The rotating body of a slab lifter needs its bottom plate. Zero is the rotation axis, x the long way.

On top:
- slewing ring: inner race with 90 mm bore, twelve M8 screws from below on 112 mm; its outer race, from 148 to 210 mm, turns freely;
- ring gear, 272 mm outside, eight M6 screws from below on 261 mm, concentric with the bearing;
- four 50 mm square arm sockets, welded on, centrelines through (±150, ±150) at 21 degrees to x, to be carried out to about (±180, ±161).

Underneath: an air block with M5 at (0, ±25), hose clips with M5 at (±165, ±77) and (±163, ±112). A 30 mm union passes the centre.

Stay clear of the pads, 125 mm radius round (±307, ±210).

Load: 5.4 kN, 490 N m of tilting moment, 600 N m of drive torque. 500 a year.

Bearing and gear must share one centre, so both seats are cut into the same plate in one set-up, after the body is welded. The plate is 10 mm S235, cut by laser.

The bearing's inner race is centred on an 89.96 mm hub and sits 2 mm deep, out to 140 mm. From there to 272.16 mm the floor is 1 mm deeper. That frees the turning race, and the outer edge of the same recess centres the ring gear. Steel of 8 mm remains under the bearing and 7 under the gear.

The outline is 376 × 350 mm. It reaches far enough to carry the sockets, and 20 mm chamfers on the corners leave about 6 mm to the pads.

Four 18 mm holes at (±150, ±150) are for plug-welding the sockets from below. A plug weld needs a hole at least 8 mm wider than the plate is thick, or it may not fuse to the socket at the bottom; an 8 mm hole would be 10 mm too narrow. The socket's flat underside, about 36 mm wide, covers them. The M5 threads outside the recess use the full 10 mm, and a 34 mm hole clears the union.

The model, in CadQuery:

```python
"""Body floor."""

from math import cos, radians, sin
import cadquery as cq

UNION_HOLE = 34
BEARING_ID = 90
INNER_PCD = 112
BEARING_SCREWS = 12
SEAT_DEPTH, RELIEF, PILOT_PLAY, RING_PLAY = 2, 1, 0.04, 0.16  # seats of bearing and ring gear
RING_OD = 272
RING_PCD = 261
RING_SCREWS = 8
BODY = (376, 350)
BODY_CORNER = 20
FLOOR_T = 10
INNER_SEAT = 140
PLUG_WELD, PLUG_WELDS = 18, [(x, y) for x in (-150, 150) for y in (-150, 150)]  # holes for plug welds under the sockets, 8 wider than the plate is thick
AIR_BLOCK_SCREW = 25
FEED_CLIP = (165, 66)
BRANCH_CLIP = (174, 112)
CLIP_REACH = 11
CLEAR = {3: 3.4, 4: 4.5, 5: 5.5, 6: 6.6, 8: 9, 10: 11, 12: 13.5}  # ISO 273, medium


def polar(r, angle, centre=(0, 0)):
    return (centre[0] + r * cos(radians(angle)), centre[1] + r * sin(radians(angle)))


def circle_of(d, count, start=0, centre=(0, 0)):
    return [polar(d / 2, start + 360 * k / count, centre) for k in range(count)]


def turn(profile):
    """Revolves a profile of (radius, z) about the z axis."""
    return cq.Workplane("XZ").polyline(profile).close().revolve(360, (0, 0, 0), (0, 1, 0))


INNER_HOLES = circle_of(INNER_PCD, BEARING_SCREWS)
RING_HOLES = circle_of(RING_PCD, RING_SCREWS)
AIR_BLOCK_HOLES = circle_of(2 * AIR_BLOCK_SCREW, 2, 90)

QUARTERS = [(1, 1), (-1, 1), (-1, -1), (1, -1)]
CLIPS = ([((x * FEED_CLIP[0], y * FEED_CLIP[1]), 90 * y) for x, y in QUARTERS] + [((x * BRANCH_CLIP[0], y * BRANCH_CLIP[1]), 90 + 90 * x) for x, y in QUARTERS])
CLIP_HOLES = [polar(CLIP_REACH, way, p) for p, way in CLIPS]

seat, pilot, outer = FLOOR_T - SEAT_DEPTH, (BEARING_ID - PILOT_PLAY) / 2, (RING_OD + RING_PLAY) / 2

floor = (
    cq.Workplane("XY")
    .box(*BODY, FLOOR_T, centered=(True, True, False))
    .edges("|Z")
    .chamfer(BODY_CORNER)
    .cut(turn([(pilot, FLOOR_T), (pilot, seat), (INNER_SEAT / 2, seat), (INNER_SEAT / 2, seat - RELIEF), (outer, seat - RELIEF), (outer, FLOOR_T)]))
)

floor = (
    floor.faces(">Z")
    .workplane(origin=(0, 0, FLOOR_T))
    .hole(UNION_HOLE)
    .pushPoints(INNER_HOLES)
    .hole(CLEAR[8])
    .pushPoints(RING_HOLES)
    .hole(CLEAR[6])
    .pushPoints(AIR_BLOCK_HOLES + CLIP_HOLES)
    .hole(5)
    .pushPoints(PLUG_WELDS)
    .hole(PLUG_WELD)
)

result = floor
```
